Four identical posts hold two bearing carriers away from the walls of a gearbox. Design the post.

All distances run outward from the gearbox's centre plane, along the post's axis. The carrier's outer face is at 60 mm. It has a socket 20 mm in diameter and 5.5 mm deep, with an M12 thread behind it. The case wall has a machined spot 52 mm across at 112 mm, and a 20 mm hole from there through to the outside at 140 mm.

A gear wheel passes 37.8 mm from the post's axis.

Each post takes half of a carrier's load: 6.7 kN sideways, acting about 50 mm out. The carrier's position decides how the gears mesh, so the post mustn't shift. Hot gear oil. Twenty a year.

The post is a short cantilever, and the risk is that its foot tips on the case wall. So the body is 50 mm thick, nearly the full machined spot, and still 12.8 mm clear of the gear.

The moment at the foot is 6.7 kN × 62 mm = 0.42 kNm. A 13 mm bore lets one M12 bolt run from outside the case through the post into the carrier. Its head is only 18 mm across flats, so a washer 30 mm across and 6 mm thick carries its pull over the 20 mm hole onto the wall. Sealant under washer and head keeps the oil in. The foot bears on a ring from 20 to 49 mm across, whose section modulus is 7.1 mm times its area. Tightened to 60 kN (class 10.9), the bolt therefore keeps the whole foot down up to 60 × 7.1 mm = 0.43 kNm, only just over the load; at 55 kN the edge would start to lift at 0.39 kNm. Tipping the post right over would take 60 × 24.5 mm = 1.47 kNm. But a torque wrench can leave the bolt a fifth short, at 48 kN, and then the edge lifts at 0.34 kNm, under the load. So the foot as drawn isn't good enough: it must get a recess 40 mm across and 0.5 mm deep round the spigot. On the ring of 40 to 49 mm that is left, the 7.1 mm become 10.2 mm, and even 48 kN keep the whole foot down up to 0.49 kNm. The program doesn't have this recess yet. In the body the bending stress is only about 34 MPa.

Spigots of 19.98 mm at both ends fix the position, so the bolt need not. The inner one is 5 mm long and can't bottom in its 5.5 mm socket; the outer one runs 15 mm into the wall. The shoulders are 52 mm apart and set the carrier's distance.

All of this is round about one axis, so it is turned from C45 bar and drilled.

CAD program (FreeCAD, mm):

```python
"""Bridge pillar."""

import FreeCAD as App
import Part
from FreeCAD import Vector

LEAD_IN = 0.5
BRIDGE_Y = 40
BRIDGE_T = 20
PILLAR_FOOT = 112
PILLAR = (55, [(19.98, BRIDGE_Y + BRIDGE_T), (50, PILLAR_FOOT), (19.98, 127)])


def stepped(start, steps):
    """Corners (r, z) of a row of diameters (d, up to z). Edges that a tool meets from either end get a lead-in."""
    ds, points = [d for d, _ in steps], []
    for k, (d, end) in enumerate(steps):
        r = d / 2
        first, last = (all(d - other > 2 * LEAD_IN for other in others) for others in (ds[:k], ds[k + 1 :]))
        points += [(r - LEAD_IN, start), (r, start + LEAD_IN)] if first else [(r, start)]
        points += [(r, end - LEAD_IN), (r - LEAD_IN, end)] if last else [(r, end)]
        start = end
    return points


def turn(start, steps):
    """A turned body along z."""
    corners = [(0, start)] + stepped(start, steps) + [(0, steps[-1][1])]
    points = [Vector(r, 0, z) for r, z in corners]
    profile = Part.Face(Part.makePolygon(points + points[:1]))
    return profile.revolve(Vector(0, 0, 0), Vector(0, 0, 1), 360)


start, steps = PILLAR
piece = turn(start, steps)
drilled = Part.makeCylinder(13 / 2, steps[-1][1] - start, Vector(0, 0, start))

result = piece.cut(drilled)
Part.show(result)
```
